When a 1000 V DC breaker closes or opens, current passes and arcs start on a small contact piece on each line conductor. Sizes are in mm; lengths run along the moving arm.
- Line conductor: flat copper face, 21 wide.
- Moving contact: 5 wide, 10 long, 2.5 thick. It lands centred, pressed with about 21 N, and can wander a little sideways.
- Moving arm's nose: its underside is level with the back of the moving contact as far as the arc runner's start, then rises.
- Arc runner: 1.5 thick, on the same copper face, starting 5.5 from the contact's centre.
- Insulating shield round the contact: opening 9.2 wide, starting 5.6 from the centre on the other side.
- Current: 160 A continuously, 20 kA while breaking. The contacts should not weld.
- Two per breaker, so 100,000 a year.

Plain copper would oxidise and weld here, so the tip is silver-tin oxide: silver carries the current and the oxide resists welding and arc wear. The mix can't be cast evenly, so it is pressed from powder and sintered.  Braze wets the oxide poorly and would dissolve a thin plating, so the back 0.3 mm of the tip's thickness is fine silver, pressed and sintered with the rest. That face is brazed to the conductor.

It is 10 mm long, like the moving contact, and ends 0.5 mm short of the arc runner, so the arc has only a short step to leave the tip. The width is 8 mm against the moving contact's 5, which allows 1.5 mm of sideways wander each way and leaves 0.6 mm to the shield. The braze face of 80 mm² carries 160 / 80 = 2 A/mm².

At 2.5 mm thick, the tip stands 1 mm above the runner. With the moving contact's 2.5 mm, it keeps the arm's nose 3.5 mm clear of the runner while closed.

The model, in FreeCAD:

```python
"""Fixed tip."""

import FreeCAD as App
import Part
from FreeCAD import Vector

TIP_T = 2.5
TIP_L = 10

tip = Part.makeBox(TIP_L, TIP_T, 8, Vector(-TIP_L / 2, 0, -4))
corners = [e for e in tip.Edges if abs(e.CenterOfMass.y - TIP_T / 2) < 0.01]

result = tip.makeFillet(0.8, corners)
Part.show(result)
```
